A toy quadcopter holds its height with a tiny pressure sensor, and gusts from its own rotors upset the reading. Light on the sensor's port does too. Design a cover for it.

The sensor measures 2.5 x 2 mm and stands 0.95 mm above its circuit board. Its pressure port is a 0.3 mm hole in the lid, 0.7 mm from the middle toward one short side. Slow changes of pressure must still get through, and nothing may block the port. Other parts leave 3 mm free from the sensor's middle on every side, and there is 3.2 mm of room above the lid.

The cover carries no load, but has to stay put through bumps of 20 g. It is placed by hand, one per craft, 200,000 a year.

Black open-cell foam does both jobs: air seeps through it slowly, so height changes arrive while gusts are damped, and it shades the port.

The pad is 4 x 4 x 2 mm with 0.5 mm corners. It overhangs the lid by 0.75 mm at the ends and 1 mm at the sides, so a pad placed half a millimetre off still covers the port. Being square, it fits either way round, but its adhesive must lie away from the port. Its 2 mm of height leaves at least 1.2 mm free above it.

It is cut from sheet on a steel-rule die. A strip of adhesive 1.6 mm wide, along one edge only, holds it to the lid at the end away from the port. The strip laps the lid by 0.85 mm and stops 0.95 mm short of the port, so a pad placed half a millimetre off still sticks and leaves the port open. The pad weighs so little that a 20 g bump hardly loads the strip.

The part in CadQuery (millimetres):

```python
"""Barometer foam."""

import cadquery as cq

BAROMETER_FOAM = (4, 4, 2)


def foam(length, width, thickness):
    return (
        cq.Workplane("XY")
        .box(length, width, thickness, centered=(True, True, False))
        .edges("|Z")
        .fillet(0.5)
    )


result = foam(*BAROMETER_FOAM)
```
